This part closes the connection box in a robot's foot and carries six push buttons, each of which frees one axis by hand after a fault.

Datum: the centre of the box's opening, in the plane of its rim.

1. The opening is 170 x 320 mm (X, Y) with 20 mm corner radii. A flat rim round it reaches 222 x 372 mm, with 14 mm corner radii; outside it the casting stands 3 mm higher.
2. Six M6 threads in the rim: (±97, ±172) and (±97, 0).
3. A soft seal lies on the rim and is 2 mm thick when closed.
4. The buttons have an M16x1 neck, a 22 mm collar above and a 19 mm hexagon nut below. They are pressed with up to 100 N, by people in gloves who stand on the -X side.
5. Dusty hall, indoors. The part is handled at each service. The box is earthed and holds 400 V wires.
6. 1,000 a year.

A flat plate does the whole job: it presses on the seal and holds the buttons. S235, 5 mm thick, is stiff enough without folded edges. If one button's strip, 45 mm wide less its hole, had to span the 194 mm between the screw rows alone, 100 N at 42 mm from one row would give 3,290 N·mm / 120 mm³ = 27 MPa.

The plate measures 216 x 366 mm with 14 mm corners, so it stays 3 mm inside the rim all round. Six 6.6 mm holes take the M6 screws.

The six buttons stand in one row along Y, in the order of the axes, at 45 mm pitch. That leaves 23 mm between collars for a gloved finger. The row is at X = -55, on the user's side, and its nuts clear the opening's edge. The holes are 16.2 mm for the M16 necks.

The figures 1 to 6 number the buttons, from the user's left to right. A plain plate also fits when turned half round, which reverses their order: someone could free the wrong axis, and the arm could drop. The figures turn with the buttons, so each still names its own. They are 10 mm high, and cut 0.5 mm deep so that paint doesn't fill them. They stand upright for the user on the +X side of the buttons, where the pressing hand doesn't cover them, and begin 16 mm beyond the collars, to be read over these.

A laser cuts outline and holes together, and a 1.5 mm cutter mills the figures. The upper and lower edges are then broken for the hands, and the plate is painted, except for a 14 mm circle round each screw hole on top. There a serrated washer under the screw's head earths the plate, which paint and seal would otherwise part from the box.

The part in CadQuery (millimetres):

```python
"""Hatch cover. The opening's centre is at X = -505, Y = 0 here, and Z = 0 is the plate's underside, 2 mm above the rim."""

import cadquery as cq


def corners(w, h, at=(0, 0)):
    return [(at[0] + i * w / 2, at[1] + j * h / 2) for i, j in ((1, 1), (-1, 1), (-1, -1), (1, -1))]


CLEAR = {3: 3.4, 4: 4.5, 5: 5.5, 6: 6.6, 8: 9, 10: 11, 12: 13.5, 16: 17.5, 24: 25}
HATCH_AT, HATCH_LONG, HATCH_WIDE = (-505, 0), 170, 320
HATCH_SCREWS = corners(194, 344, HATCH_AT) + [(HATCH_AT[0] + side * 97, 0) for side in (-1, 1)]
BUTTONS, BUTTON_HOLE = [(-560, 45 * (2.5 - k)) for k in range(6)], 16.2  # brake release, axes 1 to 6
# The figures 1 to 6, each as the path of a cutter: steps to the reader's right (-Y) and up (+X) from the figure's middle. The cutter's round corners aren't drawn
FIGURE_OFF, FIGURE_RIGHT, FIGURE_UP, FIGURE_CUTTER, FIGURE_DEEP = 32, 2.25, 4.25, 1.5, 0.5
FIGURE_PATHS = [[(0, 1), (0, -1)],
                [(-1, 1), (1, 1), (1, 0), (-1, 0), (-1, -1), (1, -1)],
                [(-1, 1), (1, 1), (1, 0), (-1, 0), (1, 0), (1, -1), (-1, -1)],
                [(-1, 1), (-1, 0), (1, 0), (1, 1), (1, -1)],
                [(1, 1), (-1, 1), (-1, 0), (1, 0), (1, -1), (-1, -1)],
                [(1, 1), (-1, 1), (-1, -1), (1, -1), (1, 0), (-1, 0)]]
PANEL_THICK = 5

plate = (
    cq.Workplane("XY")
    .center(*HATCH_AT)
    .rect(HATCH_LONG + 46, HATCH_WIDE + 46)
    .extrude(PANEL_THICK)
    .edges("|Z")
    .fillet(14)
)
holes = (
    cq.Workplane("XY")
    .pushPoints(HATCH_SCREWS)
    .circle(CLEAR[6] / 2)
    .pushPoints(BUTTONS)
    .circle(BUTTON_HOLE / 2)
    .extrude(PANEL_THICK)
)

figures = cq.Sketch()
for (x, y), path in zip(BUTTONS, FIGURE_PATHS):
    for (u0, v0), (u1, v1) in zip(path, path[1:]):
        middle = (x + FIGURE_OFF + FIGURE_UP * (v0 + v1) / 2, y - FIGURE_RIGHT * (u0 + u1) / 2)
        figures.push([middle]).rect(
            FIGURE_UP * abs(v1 - v0) + FIGURE_CUTTER, FIGURE_RIGHT * abs(u1 - u0) + FIGURE_CUTTER
        )
figures.reset().clean()
engraving = cq.Workplane("XY", origin=(0, 0, PANEL_THICK)).placeSketch(figures).extrude(-FIGURE_DEEP)

result = plate.cut(holes).cut(engraving)
```
